Two motor housings stand side by side on a small robot, each fixed near its foot. This piece ties them together near the top, one in front and one behind, so that the drive bands, which pull forward at the housings' outer ends, can't twist them round.

From the middle of the piece, the housings' screws pass at 30 mm to each side. They are 3/16-24 screws, 38.1 mm long. Each holds a 0.8 mm washer, one of these pieces, 24 mm of housing, the second piece and a nut 6 mm high. That leaves 3.6 mm at most for each piece. The front one also has the battery's leads tied to its lower edge. The piece should be useful elsewhere in the construction kit, whose holes are 5 mm and 20 mm apart. 6,000 a year, for dry classrooms.

A flat bar is enough, since it only has to lie across both housings and keep their faces in line. It is ABS, moulded in a plain two-part tool without slides.

I make it 3 mm thick. The stack then comes to 0.8 + 3 + 24 + 3 + 6 = 36.8 mm, and the screw ends 1.3 mm past its nut, so the locking ring grips full thread.

It is 13 mm wide, which leaves 4 mm on each side of a 5 mm hole and covers the 10 mm washer. The ends are round about the outer holes, for 73 mm over all, with no corners to catch fingers or wires. Two more holes at 10 mm from the middle complete the kit's 20 mm row. The sides have 1° of draft, and the edge of the narrower face is rounded by 0.6 mm.

The model, in build123d:

```python
"""Strip."""

from build123d import *

PITCH = 20  # from hole to hole along one face of a beam; the holes of the next face lie halfway between
HOLE = 5  # clearance for the kit's 3/16-24 screws
BEAM_EDGE = 0.6
DRAFT = 1
STRIP_W, STRIP_T = 13, 3


def strip_blank():
    with BuildPart() as blank:
        with BuildSketch():
            SlotCenterToCenter(3 * PITCH, STRIP_W)
        extrude(amount=STRIP_T, taper=DRAFT)
        fillet(blank.edges().group_by(Axis.Z)[-1], BEAM_EDGE)
    return blank.part


with BuildPart() as strip:
    add(strip_blank())
    with GridLocations(PITCH, 0, 4, 1):
        Hole(HOLE / 2)

result = strip.part
```
